- Carries a medical console of about 120 kg on four castors, hidden under a plastic cover.
- Datum: the console's middle (x) and the screens' front (y, positive to the rear).
- Castors: M12 stems 25 mm long at (±443, −395) and (±412, 205).
- Front columns: two M8 screws each, from below, at (±432, −268) and (±432, −212); foot 66 × 100 mm.
- Rear masts: the same foot, screws at (±220, 112) and (±220, 168).
- Cover: 4.8 mm tapping screws from below at (±443, −427) and (±438, 224).
- The console is top-heavy. The frame's own weight must give at least 50 N m against tipping backwards about the castors' contact line at y 169.
- Someone may lean on a front column with 1,000 N.
- Room: x ±505, y −457 to 267. Ahead of y 40 the middle stays open to x ±250 for the physician's feet.
- 20 a year.

Weight is wanted here, so I don't weld a light frame. One steel plate, 19 mm thick, does both jobs. It is a U: a bar across the rear under the masts and two legs forward under the columns, with the feet's room left open between them.

It weighs about 35.5 kg, with its centre near y 5, so it gives 35.5 × 9.81 × 0.164 = 57 N m against tipping.

The thickness also pays elsewhere. The castor stems screw straight into it, without nuts. And 1,000 N on a column, 155 mm from the front castor and 445 mm from the rear one, gives 115 N m. In a leg about 93 mm wide, less the hole, that is some 23 MPa. The leg sags only about 0.23 mm under the column, so the console won't feel springy.

The outline is cut by laser, the holes are drilled and tapped, and the plate is powder coated. There is no weld to distort it.

CAD program (CadQuery, mm):

```python
"""Base frame. Steel plate under the cover, also the ballast"""

import math
import cadquery as cq

SIDES = (-1, 1)
CLEAR = {2: 2.4, 2.5: 2.9, 3: 3.4, 4: 4.5, 5: 5.5, 6: 6.6, 8: 9, 10: 11, 12: 13}
PLATE_19 = 19.05


def mirrored(half):
    """A whole outline from its half on the positive side."""
    return [*half, *((-x, y, radius) for x, y, radius in half[::-1])]


def contour(corners):
    """A polygon with rounded corners (x, y, radius)."""
    outline = cq.Workplane("XY")
    for i, (x, y, radius) in enumerate(corners):
        before, after = corners[i - 1], corners[(i + 1) % len(corners)]
        p = cq.Vector(x, y, 0)
        u = (cq.Vector(before[0], before[1], 0) - p).normalized()
        v = (cq.Vector(after[0], after[1], 0) - p).normalized()
        half = u.getAngle(v) / 2
        start = p + u * (radius / math.tan(half))
        middle = p + (u + v).normalized() * (radius / math.sin(half) - radius)
        end = p + v * (radius / math.tan(half))
        outline = outline.lineTo(start.x, start.y) if i else outline.moveTo(start.x, start.y)
        outline = outline.threePointArc((middle.x, middle.y), (end.x, end.y))
    return outline.close()


FRONT_FOOT = (443, -395)
REAR_FOOT = (412, 205)
COVER_POSTS = [(443, -427), (438, 224)]
COLUMN_AT = (432, -240)
MAST_AT = (220, 140)
COLUMN_PORTS = (-28, 28)


def both_sides(spots):
    return [(side * x, y) for x, y in spots for side in SIDES]


def port_spots(centre):
    return both_sides([(centre[0], centre[1] + y) for y in COLUMN_PORTS])


frame = (
    contour(mirrored([(326, 60, 112), (378, -150, 500), (398, -444, 42), (487, -444, 42), (462, 60, 150), (447, 120, 100), (460, 252, 44), (384, 252, 18), (366, 200, 20)]))
    .extrude(PLATE_19)
    .faces(">Z").workplane(origin=(0, 0, PLATE_19))
    .pushPoints(both_sides([FRONT_FOOT, REAR_FOOT])).hole(12)
    .faces(">Z").workplane(origin=(0, 0, PLATE_19))
    .pushPoints(port_spots(COLUMN_AT) + port_spots(MAST_AT)).hole(CLEAR[8])
    .faces(">Z").workplane(origin=(0, 0, PLATE_19))
    .pushPoints(both_sides(COVER_POSTS)).hole(CLEAR[5])
)

result = frame
```
